Two computers stand one above the other on the front of a robot's trunk plate, and this part has to lead cooling air up through both. Heights count from the lower computer's bottom edge, depths forward from the plate. Each computer is 130 mm wide, 104 high and 65 deep; the upper one starts at 140 mm. Their upright fins fill the front 35 mm of the depth. They give off 30 W and 52 W. Sockets and aerials sit on their flanks, 15 mm from the plate, and must stay within reach. Two fans of 60 x 60 x 15 mm, with screw holes 50 mm apart, belong to the duct, and their leads leave sideways. Air comes from an opening in the floor, 17 mm below the datum. The plate is solid from 44 to 80 mm either side of the middle; between the computers and below them its middle is solid too. It's needed 100 times a year.

The 36 mm gap between the computers is the natural place for the fans: they pull through the lower fins and push through the upper ones. Side by side they need about 122 mm, and the duct is 131 mm wide inside, 0.5 mm clear of each computer's flank.

I make the whole duct as one PA12 print, because the shelf, the screw bosses and the side openings would otherwise be several pieces. It is a U with 2 mm walls, open toward the plate, from 14.5 mm below the datum to the top of the upper computer. A 3 mm shelf at 111 to 114 mm carries the fans over two 57 mm holes and stops air running back round them. The fans' tapping screws go into 8 mm bosses under it.

Beside each computer the side walls are cut away up to 27 mm from the plate. That leaves the sockets free, while the fins, which begin at 30 mm, stay covered. A 9 mm hole on each side passes a fan lead. Ears 3 mm thick reach out to 80 mm and take four M4 screws.

The model, in CadQuery:

```python
"""Air duct. From the opening in the floor, the fans on its shelf draw the air through the lower computer's fins and press it through the upper one's.
It leaves at the open top.

Drawn in its place in the robot: Z counts up from the hip roll axes, with the lower computer's bottom edge at z = 108; forward is -Y, with the plate's front at y = -56."""

import cadquery as cq

WAIST_Z = 87  # top of the pelvis above the hip roll axes

TAPPING_PILOT = 2.3  # for screws that cut their own thread in the covers

TRUNK_Y, TRUNK_PLATE = 50, 6  # inner faces and thickness of the trunk's two plates
TRUNK_OUT = TRUNK_Y + TRUNK_PLATE

COMPUTER_Z = {"Motion computer": 160, "Vision computer": 300}
COMPUTER_HALF, COMPUTER_H, COMPUTER_D, FIN_H = 65, 104, 65, 35
FAN_SEAT = (31, -91, 237)  # between the computers, blowing upward
FAN_SCREW_LENGTH, FAN_SCREW_GRIP = 22, 15
FAN_LEAD_Y, DUCT_FOOT, DUCT_WALL = -80, WAIST_Z + 6.5, 2
DUCT_SCREWS = [(-74, 110), (74, 110), (-74, 230), (74, 230)]  # M4, at places (x, z)
DUCT_SCREW_GRIP, DUCT_SCREW_HOLE = 3, 4.5

half, front, top = COMPUTER_HALF + 0.5, -TRUNK_OUT - COMPUTER_D - 0.5, COMPUTER_Z["Vision computer"] + COMPUTER_H / 2
x, y, z = FAN_SEAT
shelf = z - FAN_SCREW_GRIP
fan_screws = [(fan + dx, y + dy) for fan in (-x, x) for dx in (-25, 25) for dy in (-25, 25)]
stud_length = FAN_SCREW_LENGTH + 2 - FAN_SCREW_GRIP


def room(start, end):
    """The space inside the duct's walls, from start to end along Z."""
    return cq.Workplane("XY", origin=(0, front, start)).box(2 * half, -front, end - start, centered=(True, False, False))


duct = (
    cq.Workplane("XY", origin=(0, front - DUCT_WALL, DUCT_FOOT))
    .box(2 * (half + DUCT_WALL), DUCT_WALL - front - TRUNK_OUT, top - DUCT_FOOT, centered=(True, False, False))
    .edges("|Z and <Y")
    .fillet(DUCT_WALL)
)
flanges = (
    cq.Workplane("XZ", origin=(0, -TRUNK_OUT, 0))
    .pushPoints([(0, level) for _, level in DUCT_SCREWS[::2]])
    .rect(160, 12)
    .extrude(DUCT_SCREW_GRIP)
    .edges("|Y")
    .fillet(3)
)
duct = duct.union(flanges).cut(room(DUCT_FOOT, shelf - 3)).cut(room(shelf, top))

fan_openings = cq.Workplane("XY", origin=(0, 0, shelf)).pushPoints([(x, y), (-x, y)]).circle(57 / 2).extrude(-3)
studs = cq.Workplane("XY", origin=(0, 0, shelf)).pushPoints(fan_screws).circle(8 / 2).extrude(-stud_length)
duct = duct.cut(fan_openings).union(studs)

# sockets, aerials, fan leads
back_of_fins = FIN_H - COMPUTER_D - TRUNK_OUT + 3
windows = (
    cq.Workplane("YZ")
    .pushPoints([(back_of_fins / 2, level + 3) for level in COMPUTER_Z.values()])
    .rect(-back_of_fins, 86)
    .extrude(80, both=True)
    .edges("|X")
    .fillet(4)
)
lead_holes = cq.Workplane("YZ").center(FAN_LEAD_Y, z - 7.5).circle(9 / 2).extrude(80, both=True)
duct = duct.cut(windows).cut(lead_holes)

duct_screw_holes = (
    cq.Workplane("XZ", origin=(0, -TRUNK_OUT, 0))
    .pushPoints(DUCT_SCREWS)
    .circle(DUCT_SCREW_HOLE / 2)
    .extrude(DUCT_SCREW_GRIP)
)
pilot_holes = cq.Workplane("XY", origin=(0, 0, shelf)).pushPoints(fan_screws).circle(TAPPING_PILOT / 2).extrude(-stud_length)
duct = duct.cut(duct_screw_holes).cut(pilot_holes)

result = duct
```
